- Keeps a ball bearing from leaving its seat in a nylon side plate when a robot's wheel is pushed sideways.
- The bearing is a 6800, 19 mm outside, flush with the plate's face. Only its outer ring may be touched; the inner ring is 13 mm across.
- A 12 mm shaft passes through and turns.
- Two M3 inserts in the plate, 15.5 mm from the shaft's axis and 6.5 mm to each side of the centre line.
- A turning 16 mm shaft collar starts 6 mm off the plate's face.
- Push from the bearing: about 50 N.
- Two a year.

The collar leaves 6 mm, so the retainer is a flat plate 4 mm thick with countersunk screws, and 2 mm stays free. It is printed in PA12.

A 26 mm disc surrounds the shaft. Its 16 mm hole clears shaft and inner ring and covers 1.5 mm of the outer ring all round. A tab 24 mm wide runs from the disc to the two M3 screws.

Both screws are on one side, so the push bends the tab: 50 N × 15.5 mm = 775 N mm. Leaving the full width of both screw heads out of the section, that gives 28 MPa, below the 42 MPa or so at which PA12 yields.

CAD program (FreeCAD, mm):

```python
"""Bearing retainer. The shaft's axis is at x = -100, y = 0. The side plate's face is z = 0, and the retainer lies below it."""

import FreeCAD as App
import Part
from FreeCAD import Vector

CLEAR = {3: 3.4, 4: 4.5, 5: 5.5, 6: 6.6}
FORK = 100
RETAINER, RETAINER_SCREWS = 4, [(15.5 - FORK, z) for z in (-6.5, 6.5)]


def head_size(thread):
    return 2.24 * thread  # ISO 10642


def countersinks(shape, spots, thread, depth):
    top, r = head_size(thread) / 2, CLEAR[thread] / 2
    for x, y in spots:
        hole = Part.makeCylinder(r, depth + 2, Vector(x, y, -depth - 1))
        head = Part.makeCone(top, r, top - r, Vector(x, y, -depth))
        shape = shape.cut(hole).cut(head)
    return shape


base = Vector(-FORK, 0, -RETAINER)

plate = Part.makeBox(21, 24, RETAINER, base - Vector(0, 12, 0))
corners = [e for e in plate.Edges if e.BoundBox.ZLength > RETAINER / 2 and e.CenterOfMass.x > 20 - FORK]
plate = plate.makeFillet(2, corners)

retainer = Part.makeCylinder(26 / 2, RETAINER, base).fuse(plate).removeSplitter()
retainer = retainer.cut(Part.makeCylinder(16 / 2, RETAINER + 2, base - Vector(0, 0, 1)))
retainer = countersinks(retainer, RETAINER_SCREWS, 3, RETAINER)

result = retainer
Part.show(result)
```
